- Drives the turntable of a 1,000 kg robot, both ways and with frequent reversals.
- Datum: the shoulder of the gearbox's upright output shaft. The shaft is 20 mm, ends 26.5 mm above the shoulder, and has a 6 x 6 x 25 mm key and an M8 thread in its end.
- Mating ring: 108 teeth, module 3, 20 degrees; teeth from 11 to 31 mm above the shoulder; 189 mm between centres.
- A fixed plate surrounds the shaft up to 8 mm above the shoulder, with a 50 mm hole.
- The deck turns 38 mm above the shoulder, and a screw head under it passes right over the pinion, 35.2 mm above the shoulder. The end screw, with a 24 mm washer 2 mm thick, must stay below both.
- Torque: 45 N m rated, 90 N m peak.
- Grease and some dust; 600 a year.

The centre distance fixes the teeth: 2 × 189/3 - 108 = 18, just enough to hob without undercut. At 90 N m the tooth force is 90/0.027 = 3.3 kN, and the root stress over the ring's 20 mm about 180 MPa. The key presses on its slot with about 190 MPa. Both reverse, so I take 42CrMo4, hobbed and then hardened, with the bore ground. A keyway with a running fit, 6.04 mm wide, leaves the key 0.04 mm of play to hammer in at each reversal. So the keyway is drawn at its nominal 6 mm and finished to the tight fit 6 P9, which is 5.958 to 5.988 mm. The pinion is therefore drawn on to the shaft with an M8 stud and a nut, as blows would hurt the gearbox's bearings.

The teeth are 22 mm wide and overlap the ring's by 1 mm at each end. They start 10 mm above the shoulder, 2 mm clear of the plate. Below them a 36 mm hub passes down through the plate's hole to the shoulder.

The pinion is 32 mm high. A recess 26 mm across and 5 mm deep sinks the washer, which clamps 0.5 mm beyond the shaft's end and keeps the screw's head under the deck. The screw must have a button head, 4.4 mm high: its top is then at 27 + 2 + 4.4 = 33.4 mm, 1.8 mm below the head that passes over it. A cap screw's 8 mm head would reach 37 mm and be hit. Each tooth is thinned by 0.2 mm for backlash.

The part in build123d (millimetres):

```python
"""Pinion."""

import math
from build123d import *

SIDES = (1, -1)
ON, UNDER = (Align.CENTER, Align.CENTER, Align.MIN), (Align.CENTER, Align.CENTER, Align.MAX)
CUT = Mode.SUBTRACT


def sin(a):
    return math.sin(math.radians(a))


def cos(a):
    return math.cos(math.radians(a))


MODULE = 3
PINION_TEETH = 18
BACKLASH = 0.2
PINION_H = 32
PINION_HUB = (36, 10)
PINION_BORE = 20
PINION_RECESS = (26, 5)
PINION_KEY = (6, 6, 25, 3.5, 2.8)


def gear(teeth):
    """Involute spur gear, 20 degrees, with a tooth on +x."""
    pitch = MODULE * teeth / 2
    base, tip, root = pitch * cos(20), pitch + MODULE, pitch - 1.25 * MODULE
    involute = lambda r: math.degrees(math.tan(math.acos(base / r)) - math.acos(base / r))
    half = lambda r: 90 / teeth - math.degrees(BACKLASH / 2 / pitch) + involute(pitch) - involute(max(r, base))
    radii = [max(base, root) + (tip - max(base, root)) * f for f in (0, 0.15, 0.4, 0.7, 1)]
    point = lambda r, a: (r * cos(a), r * sin(a))
    edges = []
    for k in range(teeth):
        a, b = k * 360 / teeth, (k + 1) * 360 / teeth
        for s in SIDES:
            edges.append(Edge.make_spline([Vector(point(r, a + s * half(r))) for r in radii]))
            if root < base:
                edges.append(Edge.make_line(point(root, a + s * half(root)), point(base, a + s * half(root))))
        edges.append(Edge.make_three_point_arc(point(tip, a - half(tip)), point(tip, a), point(tip, a + half(tip))))
        edges.append(Edge.make_three_point_arc(point(root, a + half(root)), point(root, (a + b) / 2), point(root, b - half(root))))
    face = Face(Wire(edges))
    return face if face.normal_at().Z > 0 else -face


def holes(places, d):
    with Locations(*places):
        Hole(d / 2)


def pockets(places, d, depth):
    with Locations(*places):
        Cylinder(d / 2, depth, align=UNDER, mode=CUT)


def ring(d, bore, z0, z1):
    with Locations((0, 0, z0)):
        Cylinder(d / 2, z1 - z0, align=ON)
        if bore:
            Cylinder(bore / 2, z1 - z0, align=ON, mode=CUT)


def block(x0, x1, y0, y1, z0, z1, mode=Mode.ADD):
    with Locations(((x0 + x1) / 2, (y0 + y1) / 2, (z0 + z1) / 2)):
        Box(abs(x1 - x0), abs(y1 - y0), abs(z1 - z0), mode=mode)


def keyway(bore, key, length, play=0):
    block(0, bore / 2 + key[4], -(key[0] + play) / 2, (key[0] + play) / 2, 0, length, CUT)


with BuildPart() as pinion:
    extrude(Pos(0, 0, PINION_HUB[1]) * gear(PINION_TEETH), PINION_H - PINION_HUB[1])
    ring(PINION_HUB[0], 0, 0, PINION_HUB[1])
    holes([(0, 0)], PINION_BORE)
    pockets([(0, 0, PINION_H)], *PINION_RECESS)
    keyway(PINION_BORE, PINION_KEY, PINION_H)  # 6 P9, tight on the key, as the torque reverses

result = pinion.part
```
